The hand opens a 400 V knife switch by this knob, with up to 80 N, and must not slide forward onto live metal. It seats on the flat rear face of an insulating block, 30 x 22 mm, which has a central recess 12.3 mm across and 5.3 mm deep; a live M6 stud stands on the axis and reaches 9 mm beyond that face, and the knob is screwed onto it with thread locker, to 1 N·m. It may reach 47 mm beyond the face, and 30,000 are made a year.

A ball 30 mm across gives a grip from any side, and a guard disc 40 mm across stops the fingers in front of it. Both are one compression moulding in phenolic, on a core pin along the axis, with two slides for the neck.

The stud is live, so two things keep it from the hand. It ends at the foot of the 20 mm neck, under 7 mm of wall and well short of the ball. And a spigot, 12 mm across and 5 mm long, enters the block's recess, so the surface path from stud to the block's nearest side is about 3 + 5 + 5 = 13 mm.

The M6 thread is tapped 16 mm deep from the spigot's end, for 14 mm of stud. The bore is moulded 12 mm deep, and a drill then takes it to 19 mm for the thread. Its pin is 12 / 5 = 2.4 diameters long; the phenolic pressed round it bends a pin held at one end that is much over 2.5. A bore of 38 mm, to core out the thick ball as well, would need a pin of 38 / 5 = 7.6 diameters. So the ball stays solid, as phenolic ball knobs of this size commonly are.

At the 16 mm seat, 80 N on the ball bends the knob with 80 x 27 / 394 = 5.5 MPa. It reaches 42 mm in all.

CAD program (CadQuery, mm):

```python
"""Knob."""

from math import radians, sqrt, tan
import cadquery as cq

DRAFT = 1
HUB_D = 16  # the knob's seat on the block
SPIGOT_D = 12
SPIGOT_L = 5
GUARD_D, GUARD_U, GUARD_T, GUARD_CONE = 40, 5, 1.5, 1.5
NECK_D, NECK_R, BALL_D, BALL_U = 20, 3, 30, 27
STUD_D = 6
STUD_PITCH = 1
KNOB_TAP_L, KNOB_DRILL_L, KNOB_BORE_L = 16, 19, 12  # the bore is moulded on a short pin, then drilled deeper and tapped M6
KNOB_BORE_D = STUD_D - STUD_PITCH


def knob_body():
    """Spigot, guard, neck and ball, as moulded; z = 0 bears on the block."""
    rim, neck, top = GUARD_U + GUARD_T, BALL_U - sqrt(BALL_D**2 - NECK_D**2) / 2, BALL_U + BALL_D / 2
    body = (
        cq.Workplane("XZ")
        .moveTo(0, top)
        .lineTo(0, -SPIGOT_L)
        .lineTo(SPIGOT_D / 2 - SPIGOT_L * tan(radians(DRAFT)), -SPIGOT_L)
        .lineTo(SPIGOT_D / 2, 0)
        .lineTo(HUB_D / 2, 0)
        .lineTo(GUARD_D / 2, GUARD_U)
        .lineTo(GUARD_D / 2, rim)
        .lineTo(NECK_D / 2, rim + GUARD_CONE)
        .lineTo(NECK_D / 2, neck)
        .threePointArc((BALL_D / 2, BALL_U), (0, top))
        .close()
        .revolve(360, (0, 0, 0), (0, 1, 0))
    )
    body = (
        body.edges("%CIRCLE")
        .filter(lambda e: abs(e.Center().z - (rim + GUARD_CONE)) < 0.01)
        .fillet(NECK_R)
    )
    body = body.edges(cq.selectors.RadiusNthSelector(-1)).fillet(GUARD_T / 2)
    bore = (
        cq.Workplane("XY", origin=(0, 0, -SPIGOT_L))
        .circle(KNOB_BORE_D / 2)
        .extrude(KNOB_BORE_L, taper=DRAFT / 2)
    )
    return body.cut(bore)


knob = knob_body()
for d, depth in ((KNOB_BORE_D, KNOB_DRILL_L), (STUD_D, KNOB_TAP_L)):
    knob = knob.cut(cq.Workplane("XY", origin=(0, 0, -SPIGOT_L)).circle(d / 2).extrude(depth))

result = knob
```
